One end of an open toothed belt is held and tightened by this part inside a carriage. Heights count from the beam's underside, lengths from the carriage's middle.
- Pull: 392 N outward, at height 34.4.
- Belt 15 wide, teeth down, back at 35.6. Below it lies a clamp plate, from 5 to 40 along, 23.5 wide, with margins at height 31.7, a toothed rib 15.3 wide, and an upright heel added at its inner end, from 2.5 to 5 along and up to height 35.5, that pushes outward. It has four M2.5 threads at 20 x 19.5 mm.
- The carriage offers a T-slot 30 wide, heights 41.5 to 48, with a 25 mm opening below.
- Two M3 screws at ±11.5, height 44.75, push inward; their tips stand at 26. Their nut bar fills the T-slot from 29.5 outward, above 41.7.
- The beam's channel, 25 wide, ends at 37.5.
- 1,000 a year; adjustable by 2.5 mm.

The belt pulls 10.3 mm below the jack screws, which tips the part with 392 x 10.3 = 4.0 N m. Wings in the T-slot take that. They are 29.6 mm wide, 6.1 mm thick and 21 mm long, and end where the screw tips push. Beyond them only a low tail, up to height 37.5, goes on under the nut bar to cover the rest of the belt.

From below, a way 15.5 mm wide takes the belt. The cheeks beside it close on the plate's margins, metal on metal, and the roof is set to squeeze the belt by 0.1 mm, however hard the screws are tightened. The cheeks' inner ends meet the plate's heel, so the screws carry no shear.

The inner two screws would lie under the wings; 5 mm notches open them to a driver from above.

I mill it from 6061-T6 flat bar, from below and from above.

The part in CadQuery (millimetres):

```python
"""Belt slider. X counts outward from the clamp's middle. The wings run in the carriage's T-slot; the low tail passes under the nut bar."""

import math
import cadquery as cq

THREAD = {2.5: (0.45, 2.05, 2.7), 3: (0.5, 2.5, 3.4), 4: (0.7, 3.3, 4.5), 5: (0.8, 4.2, 5.5)}
LEAD_IN = 0.3
SIZE = 45
AXIS_Z = SIZE / 2
PITCH, TEETH, BELT_W = 5, 15, 15
BELT_BACK = 1.17
BELT_PLD = 0.57
PITCH_R = TEETH * PITCH / (2 * math.pi)
PULLEY_R = PITCH_R - BELT_PLD
GROOVE_DEPTH = 2.2
TEE_W, TEE_Z = 30, (41.5, 48)  # T-slot for the belt sliders
JACK_X = 26
CLAMP_TEETH = 7
CLAMP_W = 23.5
SLIDER_PLAY = 0.2
CLAMP_L = CLAMP_TEETH * PITCH
BELT_END = PITCH  # from the carriage's middle
LAND_Z, BACK_Z = AXIS_Z + PULLEY_R, AXIS_Z + PITCH_R + BELT_BACK
MARGIN_Z = LAND_Z - GROOVE_DEPTH
BELT_WAY = BELT_W + 0.5
SQUEEZE = 0.1
CLAMP_HOLES = [(x, y) for x in (-10, 10) for y in (-9.75, 9.75)]
CLAMP_SINK_D, CLAMP_SEAT_Z, CLAMP_SCREW_L = 5, 37.5, 10
WING_W, WING_Z, WING_R = TEE_W - 2 * SLIDER_PLAY, (TEE_Z[0] + SLIDER_PLAY, TEE_Z[1] - SLIDER_PLAY), 1
WING_L = JACK_X - BELT_END

belt_way = (
    cq.Workplane("XY", origin=(0, 0, BACK_Z - SQUEEZE))
    .rect(CLAMP_L, BELT_WAY)
    .extrude(-CLAMP_L)
)
slider = (
    cq.Workplane("XY", origin=(0, 0, MARGIN_Z))
    .rect(CLAMP_L, CLAMP_W)
    .extrude(CLAMP_SEAT_Z - MARGIN_Z)
    .cut(belt_way)
    .edges("|X")
    .edges("<Z")
    .filter(lambda e: abs(e.Center().y) < CLAMP_W / 2 - LEAD_IN)
    .chamfer(LEAD_IN)
)

neck = (
    cq.Workplane("XY", origin=((WING_L - CLAMP_L) / 2, 0, CLAMP_SEAT_Z))
    .rect(WING_L, CLAMP_W)
    .extrude(WING_Z[0] - CLAMP_SEAT_Z)
)
wings = (
    cq.Workplane("XY", origin=((WING_L - CLAMP_L) / 2, 0, WING_Z[0]))
    .rect(WING_L, WING_W)
    .extrude(WING_Z[1] - WING_Z[0])
    .edges("|Z")
    .fillet(WING_R)
)
slider = slider.union(neck).union(wings)

# notches down to the seats of the inner screws
notches = (
    cq.Workplane("XY", origin=(0, 0, CLAMP_SEAT_Z))
    .pushPoints([(x, 2 * y) for x, y in CLAMP_HOLES[:2]])
    .slot2D(2 * CLAMP_HOLES[1][1] + CLAMP_SINK_D, CLAMP_SINK_D, 90)
    .extrude(WING_Z[1])
)
screws = (
    cq.Workplane("XY", origin=(0, 0, CLAMP_SEAT_Z))
    .pushPoints(CLAMP_HOLES)
    .circle(THREAD[2.5][2] / 2)
    .extrude(-CLAMP_SCREW_L)
)

result = slider.cut(notches).cut(screws)
```
